Four motor leads, each 1.5 mm across, leave a metal end cap through this part, which must keep dust out and pass a tug on the leads into the cap. The cap's wall is 3 mm thick, its outer face 28.2 mm from the motor axis, with a notch that is open toward the stator, 8.5 mm deep from the stator's face with 3° of draft, 9 mm wide outside and 11 mm inside. Inside, the leads fan out to pads 2.2 mm apart and resin will be poured round them; outside, nothing may pass 30 mm from the axis. Indoor use near a warm motor; 20,000 a year.

The notch is wider inside than outside, so a neck of the same shape can't be pulled out. I mould it in NBR and make the neck 0.2 mm oversize a side, so that it seals by squeeze. The stator closes the notch's open end and traps it.

The passage is a 5 mm round hole outside, enough for a bundle 3.9 mm across. It flares to 8 mm wide inside, where the leads spread. The flare also shapes the resin into a wedge that tightens when the leads are pulled.

A flange 12 × 10.5 mm covers the notch's edges. It is 1.5 mm thick and ends 29.7 mm from the axis, inside the 30 mm limit. Its outer edges are rounded R0.4 except at the stator, with R0.8 at the two rear corners.

The model, in CadQuery:

```python
"""Grommet."""

import cadquery as cq

CAST_R = 1
MOTOR = 56.4  # NEMA 23
POCKET = 25.2
POCKET_DRAFT = 3
GROMMET_W, GROMMET_L, GROMMET_T, GROMMET_R = 12, 10.5, 1.5, 0.4
GROMMET_HOLE_D, GROMMET_HOLE_Z = 5, 5.2
DOVETAIL_OUT, DOVETAIL_IN, DOVETAIL_L, FUNNEL_W = 9, 11, 8.5, 8
GROMMET_SQUEEZE = 0.2


def dovetail(inner, outer, over=0):
    """The grommet's neck between two distances from the motor axis: wider inside, so that it can't be pulled out."""
    half = [(DOVETAIL_OUT + (DOVETAIL_IN - DOVETAIL_OUT) * (MOTOR / 2 - y) / (MOTOR / 2 - POCKET)) / 2 + over for y in (inner, outer)]
    return (
        cq.Workplane("XY")
        .polyline([(half[0], inner), (half[1], outer), (-half[1], outer), (-half[0], inner)])
        .close()
    )


def grommet_passage():
    """Round outside, and flared inside so that the leads fan out to the board."""
    return (
        cq.Workplane("XZ", origin=(0, POCKET, GROMMET_HOLE_Z))
        .slot2D(FUNNEL_W, GROMMET_HOLE_D)
        .workplane(offset=-(MOTOR / 2 + GROMMET_T - POCKET))
        .slot2D(GROMMET_HOLE_D + 0.1, GROMMET_HOLE_D)
        .loft(ruled=True)
    )


grommet = (
    cq.Workplane("XY", origin=(0, MOTOR / 2, 0))
    .box(GROMMET_W, GROMMET_T, GROMMET_L, centered=(True, False, False))
    .edges("|Y")
    .edges(">Z")
    .fillet(2 * GROMMET_R)
    .faces(">Y")
    .edges("not(<Z)")
    .fillet(GROMMET_R)
)
neck = dovetail(POCKET - CAST_R, MOTOR / 2 + CAST_R, GROMMET_SQUEEZE).extrude(DOVETAIL_L, taper=POCKET_DRAFT)
grommet = (
    grommet.union(neck)
    .copyWorkplane(cq.Workplane("XZ", origin=(0, POCKET, 0)))
    .split(keepBottom=True)
    .cut(grommet_passage())
)

result = grommet
```
